A tubular motor, 37 mm across with a thin wall, lies in the bore of a split housing. Two of these pieces must hold it against 255 N along its axis, and let it go again for service.

Each works in an upright 12 mm hole whose centre line passes 22 mm beside the motor's axis. The hole starts 24 mm above the axis and breaks into the bore. At the level of the axis it ends on the lower half of the housing, which has an M5 thread in line with it. The screw may be tightened to 2 Nm at most, so as not to crush the motor. Nothing may stand out of the hole. The hall is dry. That makes 300 pieces a year.

The screw pulls downwards while the motor lies to the side, so the piece works as a wedge. It is a cylinder of 11.9 mm, which slides in the hole with 0.1 mm of play, and one flank is hollowed to the motor's own radius. The hollow spreads the pressure over a face; a plain cylinder would touch the thin tube at a point.

At 2 Nm an M5 screw pulls with about 2 kN. The hollow leans between 12° and 30° from the screw's line. Even at 30°, and with friction of 0.1 on the flank and on the hole's wall, the wedge turns 2 kN into 2 / (0.50 + 0.09 + 0.08) = 3 kN. Two pieces press the motor into its bore with at least 6 kN, and friction of 0.1 there gives 600 N against the 255 N needed.

The piece is 15 mm long and sits with its top 19 mm above the axis. Its foot then stays 4 mm clear of the lower half, so the screw always tightens on the motor. A 9 mm seat sinks the screw's head.

It is turned from 6061-T6 bar, drilled and parted off. The flank is milled afterwards with the piece upright in a collet.

The part in CadQuery (millimetres):

```python
"""Clamp piece. Its hollow flank is drawn down against the motor.

The origin is in the middle of its top; the motor's axis runs along x, at y = 22 and 19 below the top.
"""

import cadquery as cq

FINE_EDGE = 0.3
BORE_D, BORE_PLAY = 37, 0.04  # the housing's bore, 37 H7, and the motor's play in it
WEDGE_Y = -22
WEDGE_D = 12
WEDGE_TOP = 19
WEDGE_L, WEDGE_PLAY, WEDGE_SEAT_D, WEDGE_SEAT, WEDGE_BORE = 15, 0.1, 9, 5.2, 5.3
BODY_D = BORE_D - BORE_PLAY

d = WEDGE_D - WEDGE_PLAY
motor = (
    cq.Workplane("YZ")
    .center(-WEDGE_Y, -WEDGE_TOP)
    .circle(BODY_D / 2)
    .extrude(d, both=True)
)
piece = (
    cq.Workplane("XY")
    .circle(d / 2)
    .extrude(-WEDGE_L)
    .edges("%CIRCLE")
    .chamfer(FINE_EDGE)
    .faces(">Z")
    .workplane(origin=(0, 0, 0))
    .cboreHole(WEDGE_BORE, WEDGE_SEAT_D, WEDGE_SEAT)
    .cut(motor)
)

result = piece
```
